Behind an air actuator this part covers a swinging magnet lever and carries two switch holders that users set by hand. Distances run back from the actuator's rear face, which is 42 mm across. That face has six equally spaced notches, 8.6 mm wide and 4.3 mm deep from radius 14.5 mm outward. Every other one has an M3 thread at radius 18 mm; the three between hold the 6 mm heads of the actuator's own bolts, 0.3 mm below the face. The lever sweeps radius 10.3 mm from 3 to 10 mm. The holders clamp on a 24.4 mm diameter, across a 3.3 mm groove that starts at 21 mm, and each grips a loose block 7 mm long inside it with about 830 N. An end cover closes the back; its central 10 mm spigot ends at 24.7 mm and its 2.9 mm tapping screw reaches 16.6 mm. Make 20,000 a year, non-magnetic, and removable without disturbing the actuator.

Flange, barrel and tower are one moulding in PBT with 30% glass, which lets the magnet's field through. Three lugs drop into the threaded notches, and M3 screws through them hold the base, so it comes off without touching the actuator's own bolts.

The barrel is 24.4 mm outside and 21.6 mm inside. Holder and block squeeze this 1.4 mm wall between them, so it is pressed and hardly bent. With half of the 830 N on a block face of 4.2 × 1.85 mm, that is 53 MPa.

Inside stands a tower that, once the cover's screw plugs it, keeps the lever's room apart from the open groove. Dust can still come in from the side, past the heads of the actuator's bolts; the brief asks for a cover, not a seal. The tower's post has a 2.3 mm hole for the cover's screw, and a shallow cup centres the spigot. A 0.9 mm ledge in the barrel holds the loose blocks level with the groove until their screws find them. The flange is hollowed from the front to a 1.7 mm wall.

The model, in build123d:

```python
"""Switch base. z = 0 is the actuator's rear face; distances back from it run toward -z, and the lugs reach toward +z."""

import math
from functools import cache
from build123d import *

BODY_D = 42
EDGE = 0.3
BOLT_CIRCLE = 36
LUGS_AT = (30, 150, 270)
NOTCH_H = 4.3
NOTCH_R = 14.5
DRAFT = 0.6
FLANGE_H, WALL = 5, 1.7
LUG_W, LUG_FILLET, LUG_PLAY, LUG_HOLE = 7.2, 2.8, 0.15, 3.3
RECESS_W, RECESS_FLOOR = 7.4, 2
BARREL_D, BARREL_BORE, BARREL_END = 24.4, 21.6, 21
FLOOR_Z = 11.5
LEDGE_W, LEDGE_PLAY = 0.9, 0.15  # keeps a loose fixing block under the groove
TOWER_D, TOWER_END, TOWER_SEAT = 13.6, 25.5, 0.8
POST_D, POST_END, POST_HOLE = 5.8, 16, 2.3
SLOT_W = 3.3  # the groove between barrel and end cover
COVER_HUB_D = 10
COVER_PLAY = 0.3
FOOT_L = 7
BOLT_R = BOLT_CIRCLE / 2
SLOT_Z = BARREL_END + SLOT_W / 2
LEDGE_Z = SLOT_Z - FOOT_L / 2 - LEDGE_PLAY
SLOPE = math.tan(math.radians(DRAFT))


def polar(radius, angle):
    return radius * math.cos(math.radians(angle)), radius * math.sin(math.radians(angle))


LUG_SPOTS = [polar(BOLT_R, a) for a in LUGS_AT]


def behind(corners):
    """The same corners with z reversed: distances back from the rear face become negative z."""
    return [(r, -z, *rest) for r, z, *rest in corners]


def outline(corners, plane=Plane.XZ):
    """A sketch through corners (u, v) or (u, v, fillet); on XZ it is a section to revolve."""
    points = [tuple(c[:2]) for c in corners]
    clockwise = sum(a[0] * b[1] - a[1] * b[0] for a, b in zip(points, points[1:] + points[:1])) < 0
    with BuildSketch(plane) as sketch:
        Polygon(*(points[::-1] if clockwise else points), align=None)
        for u, v, radius in (c for c in corners if len(c) == 3):
            fillet(sketch.vertices().sort_by_distance((u, v, 0))[0], radius)
    return sketch.sketch


def tongue(root, width, corner):
    """A radial strip along +x with rounded inner corners, from that radius to beyond the round body."""
    return [(root, -width / 2, corner), (BODY_D / 2 + 2, -width / 2), (BODY_D / 2 + 2, width / 2), (root, width / 2, corner)]


@cache
def make_switch_base():
    """Flange with three lugs, barrel with a ledge for the fixing blocks, and inside it the closed tower over the magnet lever."""
    barrel, inside, tower = BARREL_D / 2, BARREL_BORE / 2, TOWER_D / 2
    floor, seat, roof = FLOOR_Z + WALL, TOWER_END - TOWER_SEAT, TOWER_END - TOWER_SEAT - WALL
    cup = (COVER_HUB_D + COVER_PLAY) / 2
    with BuildPart() as base:
        revolve(outline(behind([
            (inside + FLOOR_Z * SLOPE, 0), (BODY_D / 2, 0), (BODY_D / 2 - FLANGE_H * SLOPE, FLANGE_H, 0.4),
            (barrel + (BARREL_END - FLANGE_H) * SLOPE, FLANGE_H, 0.4), (barrel, BARREL_END), (inside, BARREL_END),
            (inside - (BARREL_END - LEDGE_Z) * SLOPE, LEDGE_Z), (inside - LEDGE_W, LEDGE_Z),
            (inside - LEDGE_W - (LEDGE_Z - floor) * SLOPE, floor, 0.5), (tower + (TOWER_END - floor) * SLOPE, floor, 0.5),
            (tower, TOWER_END, 0.3), (cup + 0.2, TOWER_END), (cup, TOWER_END - EDGE), (cup, seat),
            (POST_HOLE / 2 + 0.4, seat), (POST_HOLE / 2, seat - 0.4), (POST_HOLE / 2, POST_END), (POST_D / 2, POST_END),
            (POST_D / 2 + (roof - POST_END) * SLOPE, roof, 0.4), (tower - WALL, roof, 0.4),
            (tower - WALL + (roof - FLOOR_Z) * SLOPE, FLOOR_Z, 0.5), (inside, FLOOR_Z, 0.5),
        ])))
        with BuildSketch() as hollow:
            Circle(BODY_D / 2 - WALL)
            for angle in LUGS_AT:
                add(outline(tongue(NOTCH_R - WALL, RECESS_W + 2 * WALL, LUG_FILLET + WALL), Plane.XY).rotate(Axis.Z, angle), mode=Mode.SUBTRACT)
            fillet(hollow.vertices().group_by(lambda v: round(math.hypot(v.X, v.Y), 2))[-1], 0.8)
        extrude(amount=WALL - FLANGE_H, taper=1, mode=Mode.SUBTRACT)
        fillet(base.faces().filter_by(Axis.Z).filter_by_position(Axis.Z, WALL - FLANGE_H - 0.1, WALL - FLANGE_H + 0.1)[0].outer_wire().edges(), 0.5)
        for angle in LUGS_AT:
            turned = Plane.XY.rotated((0, 0, angle))
            with BuildSketch(turned):
                add(outline(tongue(NOTCH_R + LUG_PLAY, LUG_W, LUG_FILLET), Plane.XY))
                Circle(BODY_D / 2, mode=Mode.INTERSECT)
            extrude(amount=NOTCH_H, taper=DRAFT)
            extrude(outline(tongue(NOTCH_R, RECESS_W, LUG_FILLET), turned.offset(-FLANGE_H)), FLANGE_H - RECESS_FLOOR, taper=1, mode=Mode.SUBTRACT)
        with Locations(*LUG_SPOTS):
            Cylinder(LUG_HOLE / 2, 2 * FLANGE_H, mode=Mode.SUBTRACT)
    return base.part


result = make_switch_base()
```
